- Shields a drone's radar antennas from weather and lets their beams through on all sides. Datum: the seat on the radar's metal base, on its axis, Z away from the base.
- The seat is a ring 118 mm in outside diameter. Inside it a spigot rises 4 mm, tapering from 112.6 mm at its foot to 112.2 mm at its top.
- The antennas stay within 41 mm of the axis and end at Z = 95.
- On one of the drone's two radars, a metal spacer runs parallel to the axis, with its nearest edge 63 mm away.
- One radar stands upright and the other lies on its side.
- Sun, rain, pesticide mist and daily hosing; the joint must stay watertight.
- 80,000 a year.

Metal would block the beams, so this is a plastic cup, and years in the sun point to ASA. All round it the wall is 2.5 mm thick, so every antenna looks through the same amount of material, and the moulding cools evenly.

The cup is 117.8 mm across at its mouth and fits over the spigot with 0.1 mm to spare all round. That centres it for a glued, watertight joint without screws in the beams' way. It narrows to 109 mm at the top, a little over 2 degrees a side, so that a cup 119 mm tall slides off its core. Even at its mouth it stays 4 mm clear of the spacer.

It is filled from the middle of the crown, so the plastic runs down all sides alike. The crown rises 1 mm to its centre, and its edge is rounded by 7 mm.

CAD program (CadQuery, mm):

```python
"""Radar dome."""

import cadquery as cq

WALL = 2.5  # moulded shells
RADAR_D = 118
DOME_H = 118

r = RADAR_D / 2
outer_corner = (r - 4.5, DOME_H)
inner_corner = (r - 4.5 - WALL, DOME_H - WALL)

# (radius, z) corners, revolved about Z
profile = (
    cq.Sketch()
    .polygon(
        [
            (r - 2.6, 0),
            (r - 0.1, 0),
            outer_corner,
            (0, DOME_H + 1),
            (0, DOME_H + 1 - WALL),
            inner_corner,
            (r - 2.6, 0),
        ]
    )
    .vertices(cq.selectors.NearestToPointSelector((*outer_corner, 0)))
    .fillet(7)
    .reset()
    .vertices(cq.selectors.NearestToPointSelector((*inner_corner, 0)))
    .fillet(4.5)
    .reset()
)

dome = cq.Workplane("XZ").placeSketch(profile).revolve(360, (0, 0, 0), (0, 1, 0))

result = dome
```
